- Shows the state of a speaker's lamp as a dot in its top wall. The LEDs sit inside on a board that stands at right angles to that wall.
- Datum: on the dot's axis, at the back of a soft sealing flange; z outward.
- Flange: 1.2 mm thick, with a 1.3 mm hole that has to close tightly round the part.
- Wall: from z 1.2 to 4.4, hole 1.6 mm.
- Carrier behind the flange: a pocket 4.6 (x) x 6.2 (y) mm, 1.1 deep, its middle at y 0.8. In the middle of its -y side a notch 3.5 wide, as deep as the pocket, reaches to y -2.9; it takes the stub of a gate. From its floor an opening of 2.4 x 1.8 on the axis leads inward.
- Board face at y -1.7. The LEDs shine along +y, at z -4.1.
- Must not turn or be pushed out; 10 kPa of water outside.
- Needed: 50,000 a year.

The light has to turn through a right angle, so the inner end is cut at 45 degrees, with the middle of the facet at z -4.1 in front of the LEDs. In acrylic, light beyond 42 degrees from the normal is reflected completely, so the facet needs no coating.

The inner leg is 2.2 x 1.6 mm, wider than the dot to collect light. Outward, a round pin tapers from 1.56 to 1.46 mm. The soft flange closes on it, and it ends flush with the wall.

A plate 4.4 x 6 x 1.1 mm fills the carrier's pocket and is trapped under the flange, so the pipe can neither turn nor be pushed in or out. Because the plate is 0.8 off the axis, like its pocket, the pipe can't be fitted with its facet the wrong way round.

It is injection moulded, parted and gated at the plate, away from the faces that the light uses. The gate sits in the middle of the plate's -y edge, where the pocket's notch leaves 0.7 mm for its stub; on the other edges there is only 0.1.

CAD program (CadQuery, mm):

```python
"""Light pipe. Its pin is sealed in the soft flange; its plate, with its outer face at z = 0, is keyed in the carrier"""

import cadquery as cq

DRAFT = 1
WALL = 3.2
LAMP_D = 1.6
FLANGE_T = 1.2
PIPE_W, PIPE_L, PIPE_KEY_W, PIPE_KEY_L, PIPE_KEY_T, PIPE_KEY_OFF = 2.2, 5.3, 4.4, 6, 1.1, 0.8

turn = PIPE_L - FLANGE_T
pipe = cq.Workplane("YX").rect(LAMP_D, PIPE_W).extrude(turn + 0.6, taper=DRAFT)

# a facet turns the LEDs' light outward
facet = (
    cq.Workplane("YZ")
    .polyline([(-1, -turn - 1), (1, -turn - 1), (1, -turn + 1)])
    .close()
    .extrude(PIPE_W, both=True)
)
pipe = pipe.cut(facet)

key = cq.Workplane("XY", origin=(0, PIPE_KEY_OFF, -PIPE_KEY_T)).box(
    PIPE_KEY_W, PIPE_KEY_L, PIPE_KEY_T, centered=(True, True, False)
)
pin = cq.Workplane(obj=cq.Solid.makeCone(LAMP_D / 2 - 0.02, LAMP_D / 2 - 0.07, FLANGE_T + WALL))

result = pipe.union(key).union(pin)
```
